Close the junction box on a solar panel's back, so that only a tool opens it. Dimensions are from the box's middle and rim plane.

- Rim: 77.2 x 73.2 mm outside. The seal's seat inside is 73.2 x 69.2 mm, R4.6, with 1° draft.
- Silicone lip seal: 67.4 x 63.4 mm inside, 5.2 mm high. Its lip reaches 3.2 mm from its inner face and must be bent in 0.6 mm.
- Four slots at y = ±22 mm, 8.6 mm wide, outer walls at x = ±41.2 mm. Each has a step at x = ±41.4 mm, 11.7 mm down, over a pocket reaching x = ±42.4 mm and 20 mm down. An opening 3.5 mm wide through the pocket's outer wall lets in a 3 mm screwdriver.
- Screwdriver notches, 8 mm wide, outside the rim at y = 0.
- A 10 mm vent membrane, stuck inside at the middle, shielded from jets and probes.

Potting lies 7 mm below the rim; the frame ends 4.7 mm above it. IP67, flame-retardant, -40 to +85 °C, 20 years outdoors. 20,000 a year.

Snap latches, a seal carrier and a vent hood in one piece point to injection moulding. Flame-retardant polycarbonate is tough enough for the latches.

A 2 mm plate rests on the rim. Below it a 68 x 64 mm spigot, 5.5 mm deep, stretches the seal by 0.3 mm a side and leaves a 2.6 mm gap, which bends the lip in by 0.6 mm.

Four latches, 8 mm wide and 1.6 mm thick at the root, carry 0.8 mm barbs 12 mm down. Each catches about 0.7 mm under its step, with 0.3 mm of play. Entering, it bends about 0.9 mm: 1.5 x 1.6 x 0.9 / 12² = 1.5% strain. The barbs face outward and the latches' backs lean out 3°, so the upper mould half forms the catches without slides.

The catches are square, so lifting alone doesn't free them: a 3 mm screwdriver through each pocket's opening presses the barb in by about 0.7 mm. Lugs over the notches give a screwdriver something to lift. The 3 x 4 mm vent opening sits under a hood open at both ends, which shields the membrane. Its top is 4 mm above the rim, inside the frame's depth.

The model, in CadQuery:

```python
"""Lid."""

from math import radians, tan
import cadquery as cq

BOX_W = 74
BOX_L = 70
BOX_R = 5
BOX_WALL = 2
DRAFT, SHUT_OFF, PLAY, RIB_T, ROOT_R = 1, 5, 0.2, 1.2, 0.5
COLLAR = 1.6
SEAT_H = 5.5
SEAL_GAP = 2.6
LATCH_W, LATCH_L, LATCH_T, LATCH_SPAN, LATCH_LEAN = 8, 12, 1.6, 44, 3
BARB = 0.8
BARB_L = 3
PRY_W = 8
PRY_L = 4
VENT_W = 3
VENT_L = 4
VENT_MOUTH = 0.8
RIM_W = BOX_W + 2 * COLLAR
LATCH_X = RIM_W / 2 + ROOT_R + LATCH_T
BARB_X = LATCH_X + LATCH_L * tan(radians(LATCH_LEAN))
SPIGOT_IN = BOX_WALL + SEAL_GAP


def tub_outline(inset=0):
    return (
        cq.Sketch()
        .rect(BOX_W - 2 * inset, BOX_L - 2 * inset)
        .vertices()
        .fillet(max(BOX_R - inset, RIB_T))
        .reset()
    )


def rim_outline(inset=0):
    return tub_outline(inset - COLLAR)


def vent_way():
    return cq.Workplane("XY").rect(VENT_W, VENT_L).extrude(BOX_WALL + VENT_MOUTH, taper=SHUT_OFF)


tip, vent = -LATCH_L - BARB_L, vent_way()

# four tapered latches; the barbs face outward and lead in at 28 degrees
latch_y = -LATCH_SPAN / 2
tip_half = LATCH_W / 2 + tip * tan(radians(DRAFT))
taper_block = (
    cq.Workplane("YZ")
    .polyline([(latch_y - LATCH_W / 2, 0), (latch_y - tip_half, tip),
               (latch_y + tip_half, tip), (latch_y + LATCH_W / 2, 0)])
    .close()
    .extrude(BARB_X + LATCH_T)
)
latches = (
    cq.Workplane("XZ", origin=(0, latch_y, 0))
    .polyline([(LATCH_X - LATCH_T, 0), (BARB_X - 1.1, tip), (BARB_X - 0.5, tip), (BARB_X + BARB - 0.05, -LATCH_L - 0.6),
               (BARB_X + BARB, -LATCH_L), (BARB_X, -LATCH_L), (LATCH_X, 0)])
    .close()
    .extrude(LATCH_W, both=True)
    .intersect(taper_block)
    .mirror("XZ", union=True)
    .mirror("YZ", union=True)
)

# plate, with a lug over each latch and each pry notch
plate_outline = (
    rim_outline()
    .rect(RIM_W + 2 * PRY_L, PRY_W + 2 * BOX_WALL)
    .push([(0, -LATCH_SPAN / 2), (0, LATCH_SPAN / 2)])
    .rect(2 * LATCH_X, LATCH_W)
    .reset()
    .clean()
)
plate = cq.Workplane("XY").placeSketch(plate_outline).extrude(BOX_WALL, taper=LATCH_LEAN)
lid = latches.union(plate)
lid = lid.faces(">Z").edges().fillet(ROOT_R)
lid = (
    lid.edges("|Y")
    .filter(lambda e: abs(e.Center().z) < PLAY and abs(abs(e.Center().x) - LATCH_X + LATCH_T) < PLAY)
    .fillet(ROOT_R)
)

# spigot, which carries the gasket
spigot_core = cq.Workplane("XY").placeSketch(rim_outline(SPIGOT_IN + RIB_T)).extrude(SEAT_H, taper=-DRAFT)
spigot = (
    cq.Workplane("XY")
    .placeSketch(rim_outline(SPIGOT_IN))
    .extrude(SEAT_H, taper=DRAFT)
    .cut(spigot_core)
    .mirror("XY")
)
lid = lid.union(spigot)
# the ceiling is the largest flat face after the top
lid = lid.faces("|Z").sort(lambda f: f.Area())[-2].edges().fillet(ROOT_R)

# the air over the potting breathes through a membrane; a hood keeps probes and jets off it
hood = (
    cq.Workplane("XY", origin=(0, 0, BOX_WALL))
    .rect(VENT_W + 2 * RIB_T, VENT_L - 4 * PLAY)
    .extrude(VENT_MOUTH + RIB_T, taper=SHUT_OFF)
)
result = lid.union(hood).cut(vent)
```
